Each jaw of a carton gripper hangs from two carriers, with an air cylinder between them. This part passes the cylinder's pull to both carriers.

- Datum: the jaw's centre, x across, y up, on the plane of the cylinder's front face. The part lies in front of it.
- Cylinder: axis at (0, 6), a 45 mm nose that passes forward, and four M8 threads on a 56.5 mm square.
- Screws arrive from the carriers: M8, at x = ±82 and ±148, y = 42, −10 and −62. They come through the jaw's clamp plate, whose front is flush with the cylinder's and is this part's seat. Their last 10 mm is free for this part.
- This jaw's rack, 15 mm round with an M8 thread in its end, butts against the front at (28.5, −46). The other jaw's rack must slide past at (−28.5, −46).
- Pull: up to 1.7 kN.
- Stay between y = −88 and 75.
- The same part serves both jaws, one of them turned half round: 1,200 a year.

The pull enters in the middle and leaves at both sides, so the part is a short beam. A flat S235 plate, 335 × 145 × 10 mm, reaches all twelve carrier screws.

It is weakest through the 45.5 mm hole for the cylinder's nose, where 99.5 mm of height remains. Bending is 0.85 kN × 54 mm = 46 N·m, and 46,000 / 1,658 mm³ = 28 MPa. Deflection stays small too, which keeps the jaw square.

The carrier screws have 10 mm left, so the plate is 10 thick and tapped M8 right through. No nuts are needed on the carton's side. Steel holds these threads better than aluminium when jaws are changed.

Four 9 mm holes take the cylinder's screws and a fifth the rack's. Opposite it, an 18 mm hole lets the other rack pass with 1.5 mm all round. The plate is laser-cut, the threads drilled and tapped afterwards, and then it is blackened.

CAD program (build123d, mm):

```python
"""Cylinder bridge. Its front is z = 0; its back, z = 10, lies on the brief's datum plane, against the cylinder."""

from typing import NamedTuple
from build123d import *

class Holes(NamedTuple):
    """Drilled holes; z of each place points out of the metal. With a thread depth, d is the thread's size."""
    places: list
    d: float
    depth: float
    thread: float = 0
    pitch: float = 0
    reamed: bool = False
    sink: float = 0


PITCH = {3: 0.5, 4: 0.7, 5: 0.8, 6: 1, 8: 1.25, 10: 1.5, 12: 1.75, 16: 2, 20: 2.5, 24: 3}
CLEAR = {3: 3.4, 4: 4.5, 5: 5.5, 6: 6.6, 8: 9, 10: 11, 12: 13.5, 16: 17.5, 20: 22}


def grid(long, wide):
    return [(x * long / 2, y * wide / 2) for x, y in ((-1, -1), (1, -1), (1, 1), (-1, 1))]


def pair(x, y=0):
    return [(-x, -y), (x, y)]


def up(z, centre=(0, 0)):
    return Plane((*centre, z), (1, 0, 0), (0, 0, 1))


def at(face, points=((0, 0),)):
    return [face.location * Pos(x, y) for x, y in points]


def tapped(face, points, m, deep, pitch=0):
    pitch = pitch or PITCH[m]
    return Holes(at(face, points), m, deep + 3 * pitch, deep, pitch)


RAIL_X = 115
HANGER_SCREWS = [(x, y - 10) for x, y in grid(66, 104) + pair(33)]
JAW_SCREWS = [(x + s * RAIL_X, y) for s in (-1, 1) for x, y in HANGER_SCREWS]
BRIDGE = (335, 145, 10)
CYLINDER_AT = (0, 6)
CYLINDER_SCREWS = grid(56.5, 56.5)
RACK_MODULE = 1.5
RACK_PINION_TEETH = 30
RACK, RACK_DROP = (15, 225), 52  # under the piston rods
RACK_X = RACK_MODULE * (RACK_PINION_TEETH / 2 - 1) + RACK[0] / 2


def outline(corners, radius=0):
    """A polygon through corners (x, y) or (x, y, own radius)."""
    face = Face(Wire.make_polygon([c[:2] for c in corners]))
    for corner in corners:
        if r := corner[2] if len(corner) > 2 else radius:
            face = face.fillet_2d(r, [face.vertices().sort_by_distance((*corner[:2], 0))[0]])
    return face


def oblong(long, wide, centre=(0, 0), radius=8):
    return Pos(centre) * outline(grid(long, wide), radius)


def spun(corners, about=Plane.XY):
    """Corners (r, z) or (r, z, radius), revolved about the plane's z."""
    return about.location * Solid.revolve(Plane.XZ * outline(corners), 360, Axis.Z)


def hole_shape(holes):
    r = (holes.d - holes.pitch) / 2
    mouth = [(holes.d / 2, 0), (holes.d / 2, -holes.thread), (r, -holes.thread)] if holes.thread else [(r, 0)]
    if holes.sink:
        mouth = [(holes.sink / 2, 0), (r, r - holes.sink / 2)]
    return spun([(0, 0), *mouth, (r, -holes.depth), (0, -holes.depth - 0.6 * r)])


def drill(*patterns):
    """Takes patterns of holes out of the piece that is being built."""
    add([place * shape for holes in patterns for shape in [hole_shape(holes)] for place in holes.places], mode=Mode.SUBTRACT)


def plate(face, thick, *openings, holes=()):
    """Sheet on z = 0 with cut openings (points, diameter), and holes that are drilled afterwards."""
    with BuildPart() as piece:
        with BuildSketch():
            add(face)
            for points, d in openings:
                with Locations(*points):
                    Circle(d / 2, mode=Mode.SUBTRACT)
        extrude(amount=thick)
        if holes:
            drill(*holes)
    return piece.part


BRIDGE_HOLES = tapped(up(BRIDGE[2]), JAW_SCREWS, 8, BRIDGE[2] + 3)

screws = [(x, y + CYLINDER_AT[1]) for x, y in CYLINDER_SCREWS]
other_rack, own_rack = [(x, CYLINDER_AT[1] - RACK_DROP) for x in (-RACK_X, RACK_X)]

result = plate(oblong(*BRIDGE[:2], (0, -5), 5), BRIDGE[2], ([CYLINDER_AT], 45.5), (screws + [own_rack], CLEAR[8]), ([other_rack], RACK[0] + 3), holes=[BRIDGE_HOLES])
```
